- Supports one side of the control panel in front of a hoverbike pilot.
- Datum: x = 0 at the axis of a 30 mm wide front bar, z = 0 at its top face.
- At x 300 stands the front face of a cross arm that reaches from z 0 to 30.
- The panel's underside is flat at z 30. It spans x 61 to 200 and has M4 clearance holes at x 75 and 180 over this support's centreline.
- A joystick body hangs under the panel, 23 mm inboard of that centreline.
- Load: half of a 2 kg panel, doubled in landing, and the pilot's light hand forces.
- The panel must come off from above. Quantity: four a year.

The panel sits 30 mm above the bar, level with the cross arm's top. A 30 mm square tube fills that height exactly and needs no spacers. Its side stays 8 mm clear of the joystick.

I saw it from 30 × 30 × 2 tube in 6061-T6, to be welded to both neighbours. At 315 mm long it starts flush with the front of the bar and butts against the arm. The 20 N load is slight for this section, so stiffness under the hands comes with it.

The panel's screws go in from above, and the wall is too thin for M4 threads. Two 6 mm holes in the top wall take rivet nuts, at x 75 and 180. They are drilled after welding, so that the holes of both supports agree with the one panel.

The part in build123d (millimetres):

```python
"""Console tube. Here z = 0 is the tube's axis, 15 above the front bar's top face."""

from build123d import *

SIDES = (-1, 1)
ON_BASE = (Align.CENTER, Align.CENTER, Align.MIN)
UP, DOWN = (0, 0, 1), (0, 0, -1)
CLEAR = {3: 3.4, 4: 4.5, 5: 5.5, 6: 6.6, 8: 8.5}
VENT = 3  # in each hollow that welds close
RIVET_HOLE = 4.9
RIVNUT_D = 6
TUBE, TUBE_R = 30, 2
WALL, BEARER_W = 2, 50
FACE = TUBE / 2
RAIL_Y, SIDE_Y = 425, 865
RAIL_Z = (360, 610)
ARM_Z = tuple(z + TUBE for z in RAIL_Z)  # the cross arms lie on the rails
NOSE_X, FIRST_ARM_X, ARM_PITCH = -440, 315, 850
ARM_X = tuple(FIRST_ARM_X + k * ARM_PITCH for k in range(3))
TAIL_X = ARM_X[-1] + FACE
OVERHANG = 45  # tube beyond a rotor's axis
TIE_LENGTH = ARM_PITCH - TUBE
POST_LENGTH = RAIL_Z[1] - ARM_Z[0] - TUBE
FRONT_POST_LENGTH = RAIL_Z[1] - RAIL_Z[0] - TUBE
LEAD_HOLE = 16
MOTOR_LEAD_X = 62
ESC_LEAD_Y = 372
NOSE_LEAD_X = -40
RIVET_ROWS = ((35, 122, 10), (1200, 128, 7))  # first x, pitch and count, for the front and the rear panel
RAIL_RIVET_X = [first + pitch * k for first, pitch, count in RIVET_ROWS for k in range(count)]
POST_RIVETS = [(x, z) for x in (-9, 9) for z in (50, 145)]  # from the middle of a post's foot
FRONT_POST_RIVETS = [(9, FRONT_POST_LENGTH * k / 4) for k in (1, 2, 3)]
STRUT_X = (545, 1425)
BRACKET_LENGTH = 70
BRACKET_X = (60, *STRUT_X, TAIL_X - BRACKET_LENGTH / 2)
ESC_Y = 280
ESC_SCREWS = 60
DRIVER_HOLE = 9
BOX_X, BOX_Y = 815, 310  # packs and pilot balance the craft on its centre of thrust
PACK_PITCH = 96
BEARER_X = (BOX_X - PACK_PITCH, BOX_X + PACK_PITCH)
BOX_BOLT_Y = (-55, 55)
SLEEVE_HOLE = 12.2
BRIDGE_BOLT_Y = 162
TRAY_SCREW_Y = 60
CONSOLE_SCREW_X = (75, 180)
CAMERA_Y = -348
CAMERA_SCREWS = 42
GUIDE_X, GUIDE_SCREWS = (160, 370, 550, 1080, 1430, 1780), 32
CLIP_X = (160, 480, 680, 950, 1370, 1590, 1810)


def square_tube(size=TUBE, x=0, width=None):
    """Section of a square tube, or a wider one, that runs along x."""
    with BuildSketch(Plane.YZ.offset(x)) as section:
        RectangleRounded(width or size, size, TUBE_R)
        Rectangle((width or size) - 2 * WALL, size - 2 * WALL, mode=Mode.SUBTRACT)
    return section.sketch


def drill(holes):
    """Holes as (mouth, direction, diameter, depth), in the piece that is being built."""
    for mouth, way, d, depth in holes:
        with Locations(Plane(mouth, z_dir=way)):
            Cylinder(d / 2, depth, align=ON_BASE, mode=Mode.SUBTRACT)


def top_hole(x, d):
    return (x, 0, FACE), DOWN, d, 2 * WALL


def side_hole(x, side, d):
    return (x, side * FACE, 0), (0, -side, 0), d, 2 * WALL


def bottom_hole(x, d):
    return (x, 0, -FACE), UP, d, 2 * WALL


def rail_holes(hand, layer):
    """hand is the side that the panel lies on. A lower rail also takes the skid's bolts."""
    bolts = [hole for x in BRACKET_X for hole in (side_hole(x, hand, CLEAR[8]), side_hole(x, -hand, SLEEVE_HOLE))]
    return [*(side_hole(x, hand, RIVET_HOLE) for x in RAIL_RIVET_X), *(side_hole(x, -hand, RIVET_HOLE) for x in CLIP_X), *([] if layer else bolts)]


RAIL_LEAD_HOLES = [top_hole(x, LEAD_HOLE) for x in (NOSE_X + MOTOR_LEAD_X, NOSE_LEAD_X)]
ESC_SCREW_Y = [s * ESC_Y + e * ESC_SCREWS / 2 for s in SIDES for e in SIDES]
ESC_HOLES = [hole for y in ESC_SCREW_Y for hole in (top_hole(y, CLEAR[4]), bottom_hole(y, DRIVER_HOLE))]
ARM_HOLES = ESC_HOLES + [top_hole(s * y, LEAD_HOLE) for s in SIDES for y in (ESC_LEAD_Y, SIDE_Y - MOTOR_LEAD_X)]
CAMERA_HOLES = [bottom_hole(CAMERA_Y + s * CAMERA_SCREWS / 2, RIVNUT_D) for s in SIDES]
BEARER_BOLT_Y = [s * y for s in SIDES for y in (BRIDGE_BOLT_Y, *(BOX_Y + y for y in BOX_BOLT_Y))]
BEARER_HOLES = [hole for y in BEARER_BOLT_Y for hole in (top_hole(y, SLEEVE_HOLE), bottom_hole(y, CLEAR[8]))] + [bottom_hole(s * TRAY_SCREW_Y, RIVNUT_D) for s in SIDES]
GUIDE_HOLES = {end: [top_hole(x + s * GUIDE_SCREWS / 2, RIVNUT_D) for x in GUIDE_X for s in SIDES if end * (x - BOX_X) > 0] for end in SIDES}
TUBES = {
    "lower_left_rail": (NOSE_X - OVERHANG, TAIL_X, RAIL_LEAD_HOLES, rail_holes(-1, 0)),
    "lower_right_rail": (NOSE_X - OVERHANG, TAIL_X, RAIL_LEAD_HOLES, rail_holes(1, 0)),
    "upper_left_rail": (NOSE_X - OVERHANG, TAIL_X, RAIL_LEAD_HOLES, rail_holes(1, 1)),
    "upper_right_rail": (NOSE_X - OVERHANG, TAIL_X, RAIL_LEAD_HOLES, rail_holes(-1, 1)),
    "cross_arm": (-SIDE_Y - OVERHANG, SIDE_Y + OVERHANG, ARM_HOLES, []),
    "tail_arm": (-SIDE_Y - OVERHANG, SIDE_Y + OVERHANG, ARM_HOLES + CAMERA_HOLES, []),
    "tie": (-TIE_LENGTH / 2, TIE_LENGTH / 2, [bottom_hole(0, VENT)], []),
    "front_bar": (FACE - RAIL_Y, RAIL_Y - FACE, ESC_HOLES, []),
    "bearer": (FACE - RAIL_Y, RAIL_Y - FACE, [bottom_hole(0, VENT)], BEARER_HOLES),
    "front_spine": (FACE, BEARER_X[0] - BEARER_W / 2, GUIDE_HOLES[-1], []),
    "rear_spine": (BEARER_X[1] + BEARER_W / 2, TAIL_X, GUIDE_HOLES[1], []),
    "post": (0, POST_LENGTH, [bottom_hole(POST_LENGTH / 2, VENT)], [((z, x, FACE), DOWN, RIVET_HOLE, 2 * WALL) for x, z in POST_RIVETS]),
    "front_post": (0, FRONT_POST_LENGTH, [top_hole(FRONT_POST_LENGTH / 2, VENT)], [((z, FACE, x), (0, -1, 0), RIVET_HOLE, 2 * WALL) for x, z in FRONT_POST_RIVETS]),
    "console_tube": (-FACE, ARM_X[0] - FACE, [], [top_hole(x, RIVNUT_D) for x in CONSOLE_SCREW_X]),
}
name = "console_tube"
width = TUBE

start, end, holes, later = TUBES[name]
with BuildPart() as tube:
    extrude(square_tube(x=start, width=width), end - start, dir=(1, 0, 0))
    drill(holes + later)

result = tube.part
```
